Wanted: the pinion that drives the output wheel of a sail winch servo. It also carries the wheel that turns it. All heights are z in mm above the case's underside.

- Runs free on a hardened 2 mm shaft at 183 rpm.
- Meshes with a steel wheel 11.25 away: 33 teeth, module 0.5, 20°, shift −0.3, z 27.2 to 30.35.
- Torque 0.29 N m at worst.
- Carries a steel wheel 15.1 across and 2.2 thick, z 30.65 to 32.85, which must never slip. Its hole will be made to suit.
- Lies between another pinion, top at z 27.1, and a bush at z 33.25.
- Grease, with some damp.
- 10,000 a year.

Centres of 11.25 mm at module 0.5 leave 12 teeth for this pinion. A shift of +0.3 thickens their roots and matches the wheel's −0.3. The tangential tooth force is 0.29 N m / 3 mm = 97 N, so the material is 420 stainless, hardened to 48 HRC, which also stands the damp.

The blank is turned and reamed, and the teeth are hobbed right through from end to end. Above z 30.65 the blank is turned down from 7.3 to 6.4 mm. That leaves a stub of shortened teeth and a shoulder for the wheel to sit on. The wheel grips these teeth, so the drive is positive and needs no key or weld. A 0.3 mm lead-in starts the press.

The 2.03 mm bore runs on the shaft with 0.03 mm of play and leaves 1.5 mm of metal under the tooth roots. The lower tooth ends have a 0.15 mm chamfer, so that they slide into mesh.

The part in CadQuery (millimetres):

```python
"""Third pinion."""

import math
import cadquery as cq

LEAD_IN = 0.3  # on the end of the stub


class Gear:
    def __init__(self, m, z, shift, play, angle=20):
        self.m, self.z, self.shift, self.play, self.angle = m, z, shift, play, angle


PINION_3 = Gear(0.5, 12, 0.3, 0.02)
WHEEL_3_Z = (30.65, 32.85)
PINION_3_Z = (27.15, 33.15)
STUB_3 = (6.4, 5.3)
TOOTH_EDGE = 0.15
CENTRE_BORE = 2.03


def polar(r, degrees, x=0.0):
    return x + r * math.cos(math.radians(degrees)), r * math.sin(math.radians(degrees))


def tip_d(gear):
    return gear.m * (gear.z + 2 + 2 * gear.shift)


def teeth(gear, outside=None, inside=None):
    """An involute gear's outline with a tooth on +x; outside and inside are diameters that crop the teeth."""
    pitch_r, pressure = gear.m * gear.z / 2, math.radians(gear.angle)
    base_r, tip_r = pitch_r * math.cos(pressure), (outside or tip_d(gear)) / 2
    root_r = inside / 2 if inside else pitch_r - gear.m * (1.25 - gear.shift)
    at_pitch = (math.pi / 2 + 2 * gear.shift * math.tan(pressure) - gear.play / gear.m) / gear.z

    def half_tooth(r):
        roll = math.acos(min(base_r / r, 1))
        return math.degrees(at_pitch + math.tan(pressure) - pressure - math.tan(roll) + roll)

    radii = [root_r + (tip_r - root_r) * k / 4 for k in range(5)]
    step = 360 / gear.z
    outline = cq.Workplane("XY").moveTo(*polar(root_r, -half_tooth(root_r)))
    for middle in (k * step for k in range(gear.z)):
        rise = [polar(r, middle - half_tooth(r)) for r in radii]
        fall = [polar(r, middle + half_tooth(r)) for r in reversed(radii)]
        outline = (
            outline.spline(rise[1:], includeCurrent=True)
            .threePointArc(polar(tip_r, middle), fall[0])
            .spline(fall[1:], includeCurrent=True)
            .threePointArc(polar(root_r, middle + step / 2), polar(root_r, middle + step - half_tooth(root_r)))
        )
    return outline.close()


def pinion_profile(gear, heights, stub=None, shoulder=None, stub_up=False):
    """A pinion's blank as (diameter, z) from the bottom up: the stub for its wheel runs from the shoulder to one end, which has a lead-in."""
    tip, (foot, top) = round(tip_d(gear), 3), heights
    if not stub:
        return [(tip - 2 * TOOTH_EDGE, foot), (tip, foot + TOOTH_EDGE), (tip, top - TOOTH_EDGE), (tip - 2 * TOOTH_EDGE, top)]
    free, pressed, way = (foot, top, 1) if stub_up else (top, foot, -1)
    return [(tip - 2 * TOOTH_EDGE, free), (tip, free + way * TOOTH_EDGE), (tip, shoulder), (stub[0], shoulder),
            (stub[0], pressed - way * LEAD_IN), (stub[0] - 2 * LEAD_IN, pressed)][::way]


THIRD_BLANK = pinion_profile(PINION_3, PINION_3_Z, STUB_3, WHEEL_3_Z[0], stub_up=True)
gear = PINION_3
profile = THIRD_BLANK
bore = CENTRE_BORE

foot, top = profile[0][1], profile[-1][1]
blank = (
    cq.Workplane("XZ")
    .polyline([(bore / 2, foot), *[(d / 2, z) for d, z in profile], (bore / 2, top)])
    .close()
    .revolve(360, (0, 0, 0), (0, 1, 0))
    .edges(cq.selectors.RadiusNthSelector(0))
    .chamfer(0.1)
)
toothed = teeth(gear, tip_d(gear) + 0.02).extrude(top - foot + 2).translate((0, 0, foot - 1))

result = blank.intersect(toothed)
```
